We need the lower body of a 300 kg indoor robot. It holds batteries and electronics, and carries both axles. Origin mid-robot, x forward, z from the floor.

- End walls: outside at x = ±222. A 20 mm pivot pin passes each at y = 0, z = 124, and takes up to 740 N there. A flat under the pin, 8 from its axis, must stop it turning.
- Rear axle: M6 at y = ±130 and ±185, z = 124.
- Motor leads: y = ±36, z = 76.
- 16 mm connectors, z = 200: y = ±324, ±350, at the rear also ±298, and one more at y = -324, z = 168.
- Fan, 80 mm, rated 64 m³/h: inside the front wall, y = -290, z = 135, screws 71.5 apart.
- Top plate: underside at z = 237, M6 at x = ±239, y = ±140, ±300.
- Side plates: from y = ±391.5 outward.
- Inside: two batteries, 330 x 215 x 171, 29 kg each, under a strap on four M6 at x = ±188, y = ±30; units on M5 screws, and a power board on M3.
- Earth lead: M5 in the rear wall, y = -255, z = 170.

Keep 20 mm off the floor. One a year.

The part is a trough with walls fixed by the axles and a rim fixed by the top plate, so one folded sheet does it: floor, two end walls and two outward flanges, open at the sides where the side plates are welded on. It is 3 mm S235, laser-cut and bent with 3 mm inside radius. It welds well, and the pin bears on it with only 740 / (20 · 3) = 12 MPa.

The floor's underside lies at 26 mm. The flanges reach x = ±254, which leaves 15 mm outside the screws.

The pivot holes are D-shaped, with 0.3 mm of play, so the pins cannot turn. An M6 thread would have only three turns in this sheet, so the loaded M5 and M6 places are plain holes for clinch nuts. The fan's light M4 screws are tapped directly.

Air enters by seven slots within the fan's circle and leaves the rear wall by thirteen slots of 96 x 6, so the outlet is the wider of the two.

CAD program (FreeCAD, mm):

```python
"""Tub."""

import math
import FreeCAD as App
import Part
from FreeCAD import Vector

CLINCH = {5: 6.4, 6: 8.7}  # shanks of self-clinching nuts
DOWN = Vector(0, 0, -1)
FORE = Vector(1, 0, 0)
AFT = Vector(-1, 0, 0)


def corners(x, y, z=0):
    return [(a * x, b * y, z) for a in (1, -1) for b in (1, -1)]


def bore(d, spots, way, depth):
    """Round openings from each spot along way."""
    return [Part.makeCylinder(d / 2, depth, Vector(*spot), way) for spot in spots]


def slot(long, w, x, y, z):
    """An upright slot through a side of the tub, from x towards +x."""
    r, s = w / 2, (long - w) / 2
    a, b = Vector(x, y - r, z - s), Vector(x, y + r, z - s)
    c, d = Vector(x, y + r, z + s), Vector(x, y - r, z + s)
    edges = [Part.Arc(a, Vector(x, y, z - s - r), b), Part.LineSegment(b, c),
             Part.Arc(c, Vector(x, y, z + s + r), d), Part.LineSegment(d, a)]
    return Part.Face(Part.Wire([e.toShape() for e in edges])).extrude(FORE * SHEET)


def placed(place, spots):
    return [place.multVec(Vector(*spot)) for spot in spots]


CORNER_R = 133
CORNER_Y = 261.5
HALF_WIDTH = CORNER_Y + CORNER_R
HEM = 24
BODY_TOP = 240
SHEET = 3
BEND_R = 3


class TUB:
    half = 222
    floor = HEM + 2 + SHEET
    flange = 254
    lead = (36, 76)
    lead_d = 16


TUB_LEADS = [(side * TUB.lead[0], TUB.lead[1]) for side in (1, -1)]  # to the wheel motors


class PLUG:
    d = 16
    play = 0.4
    left_stop = (350, 200)
    right_stop = (-350, 200)
    network = (324, 200)
    lights = (-324, 200)
    reset = (298, 200)
    switch = (-298, 200)
    mains = (-324, 168)


END_PLUGS = [PLUG.left_stop, PLUG.right_stop, PLUG.lights, PLUG.network]
TUB_PLUGS = {1: END_PLUGS, -1: [*END_PLUGS, PLUG.reset, PLUG.switch, PLUG.mains]}


class FAN:
    pitch = 71.5
    bore = 76
    y = -290
    z = 135


class VENT:
    w = 6
    pitch = 10
    inlets = 7
    outlets = 13
    long = 96
    y = -310
    z = 94


TUB_SCREWS = [(x, y, BODY_TOP) for x in (239, -239) for y in (-300, -140, 140, 300)]


class EARTH_STUDS:
    tub = (-TUB.half, -255, 170)


def axle_bolts(x):
    return [(x, side * y, ROCKER.z) for side in (1, -1) for y in PACKING.bolts]


def floor_spots():
    return [spot for size, places in BAY_UNITS.values() for place in places for spot in placed(place, ear_spots(size))]


def fan_screws(x):
    return [(x, FAN.y + y, FAN.z + z) for y, z, _ in corners(FAN.pitch / 2, FAN.pitch / 2)]


class ROCKER:
    z = 124
    pin = 20
    flat = 8
    play = 0.3


class PACKING:
    bolts = (130, 185)  # y of the rear axle's M6 screws


class STRAP:
    screws = (188, 30)


EAR = 14


class POWER_BOARD:
    holes = (55, 35)
    place = App.Placement(Vector(120, -275, TUB.floor), App.Rotation())


def unit(size, *spots, turn=0):
    """The size of a unit and its places on the floor."""
    return size, [App.Placement(Vector(x, y, TUB.floor), App.Rotation(Vector(0, 0, 1), turn)) for x, y in spots]


def racked(size, *xs):
    """In the row behind the left side panel."""
    return unit(size, *[(x, 315) for x in xs], turn=90)


BAY_UNITS = {"Wheel driver": racked((90, 40, 120), 193, 150, -193, -150), "Lift driver": racked((90, 40, 120), 64, 107),
             "Fuse box": racked((110, 54, 40), 13), "Stop relay": racked((90, 40, 100), -38),
             "Base computer": racked((115, 64, 130), -94), "Inertial unit": unit((36, 30, 16), (-195, 135), turn=90),
             "Charger": unit((180, 50, 100), (-108, -352)), "Pack charger": unit((180, 50, 100), (-108, -280)),
             "Contactor": unit((56, 44, 70), (55, -355)), "Main fuse": unit((70, 40, 32), (160, -355))}


def ear_spots(size):
    return [(side * (size[0] + EAR) / 2, 0, 0) for side in (1, -1)]


def bend_edges(shape, *spots):
    """The edges along y whose (x, z) is one of spots, on either side."""
    return [e for e in shape.Edges if abs(e.CenterOfMass.y) < 0.01
            and any(math.dist((abs(e.CenterOfMass.x), e.CenterOfMass.z), spot) < 0.01 for spot in spots)]


# the bent sheet
outer, inner = TUB.half, TUB.half - SHEET
bottom, top = TUB.floor - SHEET, BODY_TOP - SHEET
half_length = HALF_WIDTH - SHEET
right = [(outer, bottom), (outer, top - SHEET), (TUB.flange, top - SHEET), (TUB.flange, top), (inner, top), (inner, TUB.floor)]
section = right + [(-x, z) for x, z in reversed(right)]
points = [Vector(x, -half_length, z) for x, z in section]
tub = Part.Face(Part.makePolygon(points + points[:1])).extrude(Vector(0, 2 * half_length, 0))
tub = tub.makeFillet(BEND_R, bend_edges(tub, (outer, top - SHEET), (inner, TUB.floor)))
tub = tub.makeFillet(BEND_R + SHEET, bend_edges(tub, (inner, top), (outer, bottom)))

# D-holes keep the pivot pins from turning
r = (ROCKER.pin + ROCKER.play) / 2
drop = ROCKER.flat + ROCKER.play / 2
chord = math.sqrt(r ** 2 - drop ** 2)
a = Vector(-TUB.half, -chord, ROCKER.z - drop)
b = Vector(-TUB.half, chord, ROCKER.z - drop)
d_hole = Part.Wire([Part.Arc(a, Vector(-TUB.half, 0, ROCKER.z + r), b).toShape(), Part.LineSegment(b, a).toShape()])
cuts = [Part.Face(d_hole).extrude(FORE * (2 * TUB.half))]

cuts += bore(TUB.lead_d, [(-TUB.half, y, z) for y, z in TUB_LEADS], FORE, 2 * TUB.half)
for end, plugs in TUB_PLUGS.items():
    cuts += bore(PLUG.d + PLUG.play, [(end * TUB.half, *spot) for spot in plugs], Vector(-end, 0, 0), SHEET)

# the air's inlet
for k in range(VENT.inlets):
    y = (k - (VENT.inlets - 1) / 2) * VENT.pitch
    cuts.append(slot(round(2 * math.sqrt(FAN.bore ** 2 / 4 - y ** 2)), VENT.w, TUB.half - SHEET, FAN.y + y, FAN.z))
# its outlet
for k in range(VENT.outlets):
    y = (k - (VENT.outlets - 1) / 2) * VENT.pitch
    cuts.append(slot(VENT.long, VENT.w, -TUB.half, VENT.y + y, VENT.z))

cuts += bore(4, fan_screws(TUB.half), AFT, SHEET)
cuts += bore(CLINCH[5], [EARTH_STUDS.tub], FORE, SHEET)
cuts += bore(CLINCH[6], [(x, y, z - SHEET) for x, y, z in TUB_SCREWS] + corners(*STRAP.screws, TUB.floor), DOWN, SHEET)
cuts += bore(CLINCH[6], axle_bolts(-TUB.half), FORE, SHEET)
cuts += bore(CLINCH[5], floor_spots(), DOWN, SHEET)
cuts += bore(3, placed(POWER_BOARD.place, corners(*POWER_BOARD.holes)), DOWN, SHEET)

result = tub.cut(cuts)
Part.show(result)
```
